- Keeps the inner rings of a rotor's two bearings apart, so that an end screw can clamp them.
- Shaft: 20 mm, turning at up to 2,400 rpm.
- Bearings: 20 × 42 × 12 mm, with 34 mm between their facing sides. Their inner rings are 27 mm across at the face.
- A fixed spacer with a 38 mm bore separates the outer rings.
- Clamp force: up to 17 kN, the yield load of the M8 stainless screw.
- Dry, between sealed bearings.
- Every gram flies.
- 1,200 a year.

Only compression acts here, so aluminium is enough. A 25 mm outside and a 20.1 mm bore leave 174 mm² of 6061-T6, and 17 kN then gives 98 MPa. In steel it would weigh 46 g; this weighs 16 g.

The outside stays 2 mm under the inner ring's 27 mm, so it can't rub on the bearing's seal. The bore slides on the shaft with 0.1 mm of play.

It is turned from tube, with both ends faced square. Its 34 mm must match the outer spacer's length, because a difference would load the bearings against each other.

The part in CadQuery (millimetres):

```python
"""Inner spacer."""

import cadquery as cq

BEARING_W = 12
BEARING_ZS = (32, 78)
INNER_SPACER = (25, 20.1)


def sleeve(outside, bore, length):
    return cq.Workplane("XY").circle(outside / 2).circle(bore / 2).extrude(length)


SPACER_LENGTH = BEARING_ZS[1] - BEARING_ZS[0] - BEARING_W

result = sleeve(*INNER_SPACER, SPACER_LENGTH)
```
